The back half of a small electrical box on a drone's leg, in sun, spray and rotor wash; 1,000 a year.

Datum: the centre of the rim where the lid meets it; x up the leg, y across, depth away from the lid. The leg leans 17.5 degrees from upright, so that the lid faces outward and partly up.
- Lid: 108 x 84 mm rim, 6 mm corners, four 2.9 mm tapping screws at (±42, ±30).
- Leg clips: two M5 screws through the back at (±38, 0), with nuts 6.2 mm high inside; the screws end 2 mm past them.
- Power converter: 62 x 48 mm, 0.19 kg. It needs the open air behind the box. Two M4 screws from inside at (±22, 18).
- Circuit board: 34 x 72 mm, centred at x = 19, underside 9 mm deep, two 2.9 mm tapping screws at (32, ±19.5). It lies over some of those screws and nuts.
- Seven leads, up to 4 mm thick, leave side by side at the lower end, 30 mm across in all.

The box needs posts, holes and a lead outlet in one light, weatherproof piece, so I mould it in ASA, which stands sunlight. The wall is 2 mm and the sides have 1.5 degrees of draft.

Depth follows from what lies under the board. With the base 22 mm deep its floor is at 20 mm, so posts 11 mm high carry the board. The clip nuts end 4.8 mm below it and their screws 2.8 mm, which leaves room for soldered pins.

Four more posts take the lid's screws. Each has a 2.4 mm pilot hole, 10 mm deep, and is cored from behind as well, so that the thick spot doesn't sink. The converter is screwed to the outside of the back, where the wash cools it.

A notch, 34 mm wide and 6 mm deep, lets the leads out at the lower end. Its sides slope by 5 degrees so that the mould's halves can shut there.

The notch alone wouldn't drain the box. The leg's lean makes the corner between the lower end and the back the lowest place, almost 4 mm below the notch's edge, and water would stand there. So a 5 mm drain hole goes through the back at (-48.5, 0). It reaches 0.5 mm into the round of that corner, and only about 0.3 mm of water is left below its edge.

The model, in CadQuery:

```python
"""Box base."""

import cadquery as cq

M4_HOLE = 4.5
M5_HOLE = 5.5
PILOT_HOLE = 2.4
CAST_DRAFT = 1.5
CORE_DRAFT = 2
PIN_DRAFT = 0.6
BOX = (108, 84)
BOX_BASE_H = 22
BOX_WALL = 2
BOX_ROUND = 6
BOX_POSTS = (42, 30)
BOX_NOTCH = (34, 6)
CONVERTER_Y = 18
CONVERTER_SCREW = 22
SPLITTER_Z = -9
SPLITTER_SCREWS = [(32, -19.5), (32, 19.5)]
CLIP_AT = 38
BOX_DRAIN_AT = (-48.5, 0)  # it reaches into the round of the lowest corner
BOX_DRAIN_D = 5


def oblong(width, height, radius):
    return cq.Sketch().rect(width, height).vertices().fillet(radius)


def circle(d, z, at):
    return cq.Workplane("XY", origin=(0, 0, z)).pushPoints(at).circle(d / 2)


BOX_SCREWS = [(sx * BOX_POSTS[0], sy * BOX_POSTS[1]) for sx in (-1, 1) for sy in (-1, 1)]
CLIP_SCREWS = [(-CLIP_AT, 0), (CLIP_AT, 0)]
CONVERTER_SCREWS = [(-CONVERTER_SCREW, CONVERTER_Y), (CONVERTER_SCREW, CONVERTER_Y)]


def box_notch():
    # the leads leave at the lower end
    return (
        cq.Workplane("XY")
        .center(-BOX[0] / 2, 0)
        .rect(4 * BOX_WALL, BOX_NOTCH[0])
        .extrude(-BOX_NOTCH[1], taper=5)
    )


def box_shell(depth):
    length, width = BOX
    room = (
        cq.Workplane("XY")
        .placeSketch(oblong(length - 2 * BOX_WALL, width - 2 * BOX_WALL, BOX_ROUND - BOX_WALL))
        .extrude(BOX_WALL - depth, taper=CAST_DRAFT)
        .faces("<Z")
        .edges()
        .fillet(3 - BOX_WALL)
    )
    return (
        cq.Workplane("XY")
        .placeSketch(oblong(length, width, BOX_ROUND))
        .extrude(-depth, taper=CAST_DRAFT)
        .faces("<Z")
        .edges()
        .fillet(3)
        .cut(room)
    )


base = (
    box_shell(BOX_BASE_H)
    .union(circle(5.8, 0, BOX_SCREWS).extrude(BOX_WALL - BOX_BASE_H, taper=-0.5))
    .cut(circle(PILOT_HOLE, 0, BOX_SCREWS).extrude(-10, taper=PIN_DRAFT))
    .cut(circle(3.8, -BOX_BASE_H, BOX_SCREWS).extrude(10, taper=CORE_DRAFT))
    .union(circle(5.8, SPLITTER_Z, SPLITTER_SCREWS).extrude(BOX_WALL - BOX_BASE_H - SPLITTER_Z, taper=-0.5))
    .cut(circle(PILOT_HOLE, SPLITTER_Z, SPLITTER_SCREWS).extrude(-10, taper=PIN_DRAFT))
)
for places, d in ((CLIP_SCREWS, M5_HOLE), (CONVERTER_SCREWS, M4_HOLE), ([BOX_DRAIN_AT], BOX_DRAIN_D)):
    base = base.cut(circle(d, 0, places).extrude(-2 * BOX_BASE_H))

result = base.cut(box_notch())
```
